Shaft for a 0.5 kW servo motor, 50,000 a year. Stations run rearward from the motor's flange face.

- Pulley: clamped on a plain 24 h6 end, from -55, over 45 mm. Belt pull 980 N at the tip, 490 N axially either way, 7.2 N m, 3000 rpm.
- Oil seal for a 28 mm shaft, lips between -3 and 4.
- Front bearing 28 × 68 × 18 at 7 to 25, fitted from the front; it locates the shaft both ways.
- Rotor core: steel, bore 34 mm, 27 long, from 28 to 55, fitted from the rear and held by friction.
- Rear bearing 20 × 52 × 15 at 77.5 to 92.5; its outer ring slides.
- Encoder hub: 8 mm socket, its floor on the shaft's end at 100, pulled on by an M4 screw that reaches 6.3 mm into the shaft.
- Both inner rings turn under a standing load and must not creep.

Everything slides on from one end or the other, so the diameters rise from both ends to a 38 mm collar between front bearing and core. The shaft is C45, turned from bar, with its seats ground in one holding.

Nominal bending stress is highest where the 24 mm end meets its shoulder: 980 × 50/1357 = 36 MPa. A 1 mm radius eases that corner.

The seal's track is 27.97 mm, just under the 28.01 mm journal, so the front bearing passes over it without scraping. The track is induction hardened against the lip's wear. The collar stops the bearing on one side and a circlip, in a 26.6 mm groove, on the other.

Both journals are 0.01 mm over the bearings' bores, so the rings can't creep. The core's seat is 34.06 mm, for a shrink fit. The tail, 7.99 mm, centres the encoder's hub, and its M4 thread is 9 deep. A centre hole in the front end serves the grinding. With a square mouth to its M4 hole, the rear end would have none: the shaft couldn't run between centres and its seats couldn't all be ground in one holding. So that mouth has a 60° countersink, 5 mm across. This leaves the hub's floor a ring 1 mm wide to sit on, and the screw 5.4 mm of thread.

The model, in build123d:

```python
"""Shaft."""

from functools import cache
from math import radians, tan
from build123d import *

TAP_PITCH = {2.5: 0.45, 3: 0.5, 4: 0.7, 5: 0.8}
SHAFT_D, SHAFT_OUT, SHAFT_USABLE = 24, 55, 50  # shaft end 24 h6
TRACK_D, CENTRE_D, SHOULDER_R = 27.97, 4.5, 1
FRONT_BEARING, FRONT_BEARING_AT = (28, 68, 18), 7  # 63/28, C = 26.7 kN
REAR_BEARING, REAR_BEARING_AT = (20, 52, 15), 77.5  # 6304, C = 15.9 kN
JOURNAL_GRIP = 0.01
CLIP_GROOVE_D = 26.6
CLIP_GROOVE_W = 1.6
COLLAR_D, CORE_SEAT_D, CORE_GRIP, REAR_STEP_D = 38, 34, 0.06, 27
TAIL_D, TAIL_END, TAIL_THREAD = 7.99, 100, 9
TAIL_CENTRE_D = 5  # the thread's mouth is countersunk as the rear centre
FRONT_BEARING_END = FRONT_BEARING_AT + FRONT_BEARING[2]
REAR_BEARING_END = REAR_BEARING_AT + REAR_BEARING[2]
STACK_AT, STACK_L = 28, 23
CORE_HUB_L = 4
CORE_L = STACK_L + CORE_HUB_L


def slope(length, degrees):
    return length * tan(radians(degrees))


def half_section(points, rounded=(), radius=1.5):
    """Half a section through the axis from (r, z) points, with the corners of the given numbers rounded."""
    with BuildSketch(Plane.XZ) as section:
        Polygon(*points, align=None)
        if rounded:
            fillet([section.vertices().sort_by_distance((*points[k], 0))[0] for k in rounded], radius)
    return section.sketch


def drilled_depth(d, thread):
    return thread + 2 * TAP_PITCH[d]


@cache
def tapped_hole(d, thread, point=31):
    """A blind thread going down from z = 0, with the tap drill's run-out and point."""
    core, depth = (d - TAP_PITCH[d]) / 2, drilled_depth(d, thread)
    with BuildPart() as hole:
        revolve(half_section([(0, 0), (d / 2, 0), (d / 2, -thread), (core, -thread), (core, -depth), (0, -depth - slope(core, point))]), Axis.Z)
    return hole.part


FRONT_JOURNAL_D, REAR_JOURNAL_D = FRONT_BEARING[0] + JOURNAL_GRIP, REAR_BEARING[0] + JOURNAL_GRIP
SHOULDER_AT, CLIP_GROOVE_AT = SHAFT_USABLE - SHAFT_OUT, FRONT_BEARING_AT - CLIP_GROOVE_W
SHAFT_FRONT = [(SHAFT_D, -SHAFT_OUT, SHOULDER_AT, 0.8), (TRACK_D, SHOULDER_AT, FRONT_BEARING_AT, 0.8),
               (FRONT_JOURNAL_D, FRONT_BEARING_AT, FRONT_BEARING_END, 0), (COLLAR_D, FRONT_BEARING_END, STACK_AT, 0.3)]
SHAFT_REAR = [(TAIL_D, TAIL_END, REAR_BEARING_END, 0.5), (REAR_JOURNAL_D, REAR_BEARING_END, REAR_BEARING_AT, 0.5),
              (REAR_STEP_D, REAR_BEARING_AT, STACK_AT + CORE_L, 0.3), (CORE_SEAT_D + CORE_GRIP, STACK_AT + CORE_L, STACK_AT, 0.5)]


def stepped(steps):
    """The (r, z) outline of shaft steps."""
    points = []
    for d, start, end, lead in steps:
        if lead:
            points.append((d / 2 - lead, start))
        points += [(d / 2, start + (lead if end > start else -lead)), (d / 2, end)]
    return points


with BuildPart() as shaft:
    revolve(half_section([(0, -SHAFT_OUT), *stepped(SHAFT_FRONT), *stepped(SHAFT_REAR)[::-1], (0, TAIL_END)], rounded=(3,), radius=SHOULDER_R), Axis.Z)
    revolve(half_section([(0, -SHAFT_OUT), (CENTRE_D / 2, -SHAFT_OUT), (0, slope(CENTRE_D / 2, 60) - SHAFT_OUT)]), Axis.Z, mode=Mode.SUBTRACT)
    revolve(half_section([(0, TAIL_END - slope(TAIL_CENTRE_D / 2, 60)), (TAIL_CENTRE_D / 2, TAIL_END), (0, TAIL_END)]), Axis.Z, mode=Mode.SUBTRACT)
    # Circlip groove and the thread for the encoder's hub
    with BuildSketch(Plane.XY.offset(CLIP_GROOVE_AT)):
        Circle(COLLAR_D / 2)
        Circle(CLIP_GROOVE_D / 2, mode=Mode.SUBTRACT)
    extrude(amount=CLIP_GROOVE_W, mode=Mode.SUBTRACT)
    with Locations((0, 0, TAIL_END)):
        add(tapped_hole(4, TAIL_THREAD), mode=Mode.SUBTRACT)

result = shaft.part
```
